- A robot's base has a service opening at the rear, 110 wide and 101 high, behind which a circuit board sits. This part closes it.
- Datum: a point 68 mm above the bench on the base's flat rear face. The opening reaches from 42 below it to 59 above. Its top corners have a radius of 24, which leaves metal for the upper two screws, and its bottom corners one of 5.
- Four blind M4 threads, 108 apart across and 111 apart in height, centred on the datum.
- A sponge gasket lies between, squeezed from 1.5 to 1 mm by a steel ring at each screw. It pushes back with 0.05 MPa on a band 6 to 7 mm wide at the top and sides and 23 mm at the bottom, and must stay squeezed between the screws.
- The part may not touch the bench or rise above the base's top, 136 mm up.
- It is in plain view, white, and wiped daily with alcohol by gloved hands.
- Yearly need: 300.

The bottom edge is the worst: between screws 108 mm apart the gasket pushes with about 1.15 N/mm. If the 24 mm strip below the opening carries that, 4 mm of aluminium bows about 0.2 mm, less than half the squeeze. A 2 mm sheet is eight times as soft and would lose most of the squeeze. So the sheet is 4 mm.

I make it 126 x 132 with corners of 20 mm radius. That covers the opening and the screws all round, and ends 2 mm above the bench.

5052 sheet doesn't rust and takes white paint. The plate is cut by laser with its four 4.5 mm holes; a form tool would bring nothing to a flat part. The outer edge is then rounded to 1 mm on the mill, because gloves and cloths pass over it every day.

The model, in build123d:

```python
"""Square plate. y is up and z points away from the base; the origin is on the plate's back, 1 mm out from the datum."""

from build123d import *

PLATE_SIZE = (126, 132)
PLATE_CORNER = 20
PLATE_EDGE = 1
PLATE_SCREWS = (108, 111)
CLEARANCE = {3: 3.4, 4: 4.5, 5: 5.5}
PLATE_SHEET = 4
PLATE_HOLES = [(i * PLATE_SCREWS[0] / 2, k * PLATE_SCREWS[1] / 2) for i in (-1, 1) for k in (-1, 1)]


def square_outline(inset=0, hole=CLEARANCE[4]):
    with BuildSketch() as sketch:
        RectangleRounded(PLATE_SIZE[0] - 2 * inset, PLATE_SIZE[1] - 2 * inset, PLATE_CORNER - inset)
        with Locations(*PLATE_HOLES):
            Circle(hole / 2, mode=Mode.SUBTRACT)
    return sketch.sketch


with BuildPart() as part:
    extrude(square_outline(), PLATE_SHEET)
    fillet(part.faces().sort_by(Axis.Z)[-1].outer_wire().edges(), PLATE_EDGE)

result = part.part
```
